Design the spindle that brings drive to the bend axis of a robot's wrist. All distances are measured back from that axis. It runs inside a sleeve that turns either way at up to 3,200 rpm, and whose bore is 26 mm behind 157 mm, 24 mm from there to 145 mm, 19 mm up to 42 mm and 21 mm up to 29 mm. The sleeve holds a 6802 bearing (15 × 24 × 5 mm) at 150 to 145 mm, two 6801 bearings (12 × 21 × 5 mm) at 42 to 32 mm, and a lip seal for an 18 mm shaft at 156 to 152 mm. In front sits a mitre gear, 12 mm in bore with a 4 mm keyway, from 32 to 14 mm. From behind comes a shaft with a spline of 14 teeth, module 1, whose tip reaches 161.5 mm. The peak torque is 11 N m, the top speed 3,333 rpm, and the yearly need 500.

The bearings dictate a shaft that steps down toward the front, so everything slides on from that end and the piece can be turned on one centre line. It is 168 mm long, of 42CrMo4, with seats ground to 15 and 12 mm and a plain length of 14.5 mm between them, which leaves 2.25 mm to the sleeve.

The front is the weakest place: 16 × 11,000/(π × 12³) = 32 MPa of shear. The gear's teeth, at a mean radius of 15.5 mm, also push sideways with 11,000/15.5 = 710 N, 16.5 mm in front of the bearings, which adds 32 × 710 × 16.5/(π × 12³) = 69 MPa of bending. Together that makes √(69² + 3 × 32²) = 89 MPa, before the key seat takes its share. That is low for this steel.

At the back the spindle swells to 22 mm to hold the splined socket. The socket is blind, so no broach can pass through it; its teeth are slotted, one gap at a time, into a relief 4 mm wide, where 2.5 mm of wall remains. The seal turns with the sleeve, so when the two run opposite ways it rubs at up to 6.2 m/s on the 18 mm land, which is therefore induction-hardened to 55 HRC and ground. A square front edge on this land would stand 0.5 mm above the 17 mm shoulder, and could cut the lip as the spindle goes in. That edge therefore has a chamfer 0.87 mm long, at 30 degrees to the axis, with its corners rounded to a radius of 0.5 mm. The rounding ends at 152 mm, where the seal begins, so the lip runs on the full 18 mm.

The part in FreeCAD (millimetres):

```python
"""Bend spindle. The bend axis lies at z = 0 and z points to the front, so distances back from the axis are negative here."""

import math
import FreeCAD as App
import Part
from FreeCAD import Vector

Z = Vector(0, 0, 1)


def polar(r, angle):
    return (r * math.cos(math.radians(angle)), r * math.sin(math.radians(angle)))


def steps(z, *lands):
    """(diameter, z) points of lands, each given as (diameter, z of its far end)."""
    points = []
    for d, end in lands:
        points, z = points + [(d, z), (d, end)], end
    return tuple(points)


LEAD_IN = 0.5  # at 45 degrees, on turned edges
LEAD_SLOPE = math.tan(math.radians(30))
TIGHT = 0.01  # m5 seats of inner rings
BACKLASH = 0.05  # off each tooth of a spline
SPLINE_PLAY = 0.03
SMALL_MITRE_BACK = 32
BEARING_6801_WIDTH = 5
BEND_SPLINE = 14
SPINDLE_FLOOR = -161
SPINDLE_BEARING_X = -SMALL_MITRE_BACK - 2 * BEARING_6801_WIDTH  # two bearings side by side carry the spindle's mitre gear
LIP_LEAD, LIP_ROUND = 0.5 / LEAD_SLOPE, 0.5  # length of the chamfer on which the seal's lip climbs from 17 to 18 mm, and the radius of its corners
# (diameter, z) along the turned piece
OUTSIDE = (*steps(-182, (22, -158), (18, -151 - LIP_LEAD)),
           *steps(-151, (17, -150), (15 + TIGHT, -145), (14.5, SPINDLE_BEARING_X), (12 + TIGHT, -14)))
INSIDE = steps(-182, (BEND_SPLINE - 1, SPINDLE_FLOOR + 1))
RELIEF_D, RELIEF_Z0, RELIEF_Z1 = 17, SPINDLE_FLOOR - 4, SPINDLE_FLOOR
SPINDLE_KEY = (12, 4, 4, -23, 12)  # d, width, height, z, length: parallel key DIN 6885 on a shaft of diameter d, centred at z


def prism(points, height):
    return Part.Face(Part.makePolygon(points + points[:1])).extrude(Z * height)


def half_tooth(module, count, r, thinner):
    """Half the angle of an involute tooth of 20 degrees at radius r."""
    pitch, pressure = module * count / 2, math.radians(20)
    there = math.acos(min(1, pitch * math.cos(pressure) / r))
    return math.degrees((math.pi * module / 2 - thinner) / (2 * pitch) + math.tan(pressure) - pressure - math.tan(there) + there)


def spline_points(count):
    """Outline of a splined bore of module 1."""
    side = [(r, half_tooth(1, count, r, BACKLASH - 2 * SPLINE_PLAY)) for r in (count / 2 + v for v in (-0.55, 0, 0.55, 1.1))]
    return [polar(r, 360 * k / count + a) for k in range(count) for r, a in [(r, -a) for r, a in side] + side[::-1]]


def section(outside, inside):
    """Corners of a turned piece in the XZ plane, up the outside and down the inside, with a lead-in on square outer edges whose two sides are both longer than 0.95 mm."""
    inside = (*inside, (0, inside[-1][1]), (0, outside[-1][1]))
    ring = [Vector(d / 2, 0, z) for d, z in (*outside, *inside[::-1])]
    points = []
    for before, here, after in zip(ring[-1:] + ring, ring, ring[1:] + ring[:1]):
        a, b = here - before, after - here
        shorter = min(a.Length, b.Length)
        a.normalize()
        b.normalize()
        if here.x > 0 and a.cross(b).y < -0.99 and shorter > 1.9 * LEAD_IN:
            points += [here - a * LEAD_IN, here + b * LEAD_IN]
        else:
            points.append(here)
    return points


def key_seat(d, width, height, z, length):
    depth, r = 0.6 * height, width / 2
    x, a = d / 2 - depth, length / 2 - r
    p1, p2 = Vector(x, -r, z - a), Vector(x, -r, z + a)
    p3, p4 = Vector(x, r, z + a), Vector(x, r, z - a)
    slot = Part.Wire([
        Part.LineSegment(p1, p2).toShape(),
        Part.Arc(p2, Vector(x, 0, z + a + r), p3).toShape(),
        Part.LineSegment(p3, p4).toShape(),
        Part.Arc(p4, Vector(x, 0, z - a - r), p1).toShape(),
    ])
    return Part.Face(slot).extrude(Vector(depth + 1, 0, 0))


profile = section(OUTSIDE, INSIDE)
part = Part.Face(Part.makePolygon(profile + profile[:1])).revolve(Vector(0, 0, 0), Z, 360)
lip = [e for e in part.Edges if isinstance(e.Curve, Part.Circle) and -152 < e.Curve.Center.z < -150.9]  # both ends of the lip's chamfer
part = part.makeFillet(LIP_ROUND, lip)

part = part.cut(key_seat(*SPINDLE_KEY))
part = part.cut(Part.makeCylinder(RELIEF_D / 2, RELIEF_Z1 - RELIEF_Z0, Vector(0, 0, RELIEF_Z0)))

socket_z0 = INSIDE[0][1]
spline = prism([Vector(x, y, socket_z0) for x, y in spline_points(BEND_SPLINE)], RELIEF_Z0 - socket_z0)
part = part.cut(spline)

result = part
Part.show(result)
```
